- Closes the rod end of a hydraulic balancing cylinder; guides, seals and wipes the rod.
- Datum: the cylinder head's outer face, z = 0, with the inside negative.
- Cylinder mouth: 60 mm bore, 33 mm deep, with a lead-in. Two 8 mm oil ports open into it, centred at z = -27, and must stay free.
- Head face: 108 mm across, four M8 threads on a 91 mm circle.
- Rod: 39.96 mm, hard-chromed, moving 294 mm in normal work.
- Oil pressure: 218 bar, 240 after a crash.
- Outside are dust and fluff. The gland may stand 24 mm above the face, its screw heads 30 mm.
- Made 400 times a year.

At 240 bar the oil pushes on the ring between the 60 mm mouth and the 40 mm rod: 1,571 mm² x 24 = 37.7 kN. Four M8 screws take 9.4 kN each, about 258 MPa, well inside class 10.9.

The spigot reaches 22 mm in. The ports begin at 23 mm, so it stays clear of them. Its O-ring groove lies between 7.5 and 11 mm deep.

From the inside outward, the bore has a groove for a 9.5 mm guide strip, one for a 40 x 48 rod seal, and an open seat for a 40 x 50 wiper. The metal bore is 40.4 mm, so the rod runs on the strip and never on iron. Seal and strip are flexible enough for closed grooves, so the gland stays one piece.

Continuously cast ductile iron is dense enough for oil pressure and turns cleanly. The 107 mm flange is 18 mm thick and blackened.

The model, in CadQuery:

```python
"""Balancer gland."""

import cadquery as cq

CLEARANCE = {3: 3.4, 4: 4.5, 5: 5.5, 6: 6.6, 8: 9, 10: 11, 12: 13.5, 16: 17.5, 20: 22, 24: 25}
PILOT_PLAY = 0.06  # off each spigot
LEAD_IN = 0.6

O_RING_GROOVE = 0.8  # its depth, in cords
ROD_D = 40
MOUTH_D = 60
LAND_PLAY = 0.4
ROD_SEAL = (ROD_D, 48, 6)
WIPER = (ROD_D, 50, 5)
GLAND_CORD = 2.5
ROD_BAND = (ROD_D, 43, 9.5)
BOLT_COUNT, BOLT_CIRCLE, BOLT_SIZE = 4, 91, 8
GLAND_GROOVES = {"Gland O ring": (MOUTH_D - PILOT_PLAY, MOUTH_D - 2 * O_RING_GROOVE * GLAND_CORD, -11, -7.5),
                 "Rod guide band": (ROD_D + LAND_PLAY, ROD_BAND[1], -18, -8.3), "Rod seal": (ROD_D + LAND_PLAY, ROD_SEAL[1], 0, 7)}
GLAND_T = 18
GLAND_START = -22
FLANGE_D = 107

spigot_r = (MOUTH_D - PILOT_PLAY) / 2
flange_r = FLANGE_D / 2
bore_r = (ROD_D + LAND_PLAY) / 2
wiper_r = WIPER[1] / 2
wiper_z = GLAND_T - WIPER[2]

# Half section (r, z): up the outside, then down the bore
profile = [
    (spigot_r - LEAD_IN, GLAND_START),
    (spigot_r, GLAND_START + LEAD_IN),
    (spigot_r, 0),
    (flange_r - LEAD_IN, 0),
    (flange_r, LEAD_IN),
    (flange_r, GLAND_T - LEAD_IN),
    (flange_r - LEAD_IN, GLAND_T),
    (wiper_r + LEAD_IN, GLAND_T),
    (wiper_r, GLAND_T - LEAD_IN),
    (wiper_r, wiper_z),
    (bore_r + LEAD_IN, wiper_z),
    (bore_r, wiper_z - LEAD_IN),
    (bore_r, GLAND_START + LEAD_IN),
    (bore_r + LEAD_IN, GLAND_START),
]
gland = cq.Workplane("XZ").polyline(profile).close().revolve(360, (0, 0), (0, 1))

for d, floor, z0, z1 in GLAND_GROOVES.values():
    groove = (
        cq.Workplane("XY", origin=(0, 0, z0))
        .circle(max(d, floor) / 2)
        .circle(min(d, floor) / 2)
        .extrude(z1 - z0)
    )
    gland = gland.cut(groove)

bolt_holes = (
    cq.Workplane("XY")
    .polarArray(BOLT_CIRCLE / 2, 180 / BOLT_COUNT, 360, BOLT_COUNT)
    .circle(CLEARANCE[BOLT_SIZE] / 2)
    .extrude(GLAND_T)
)

result = gland.cut(bolt_holes)
```
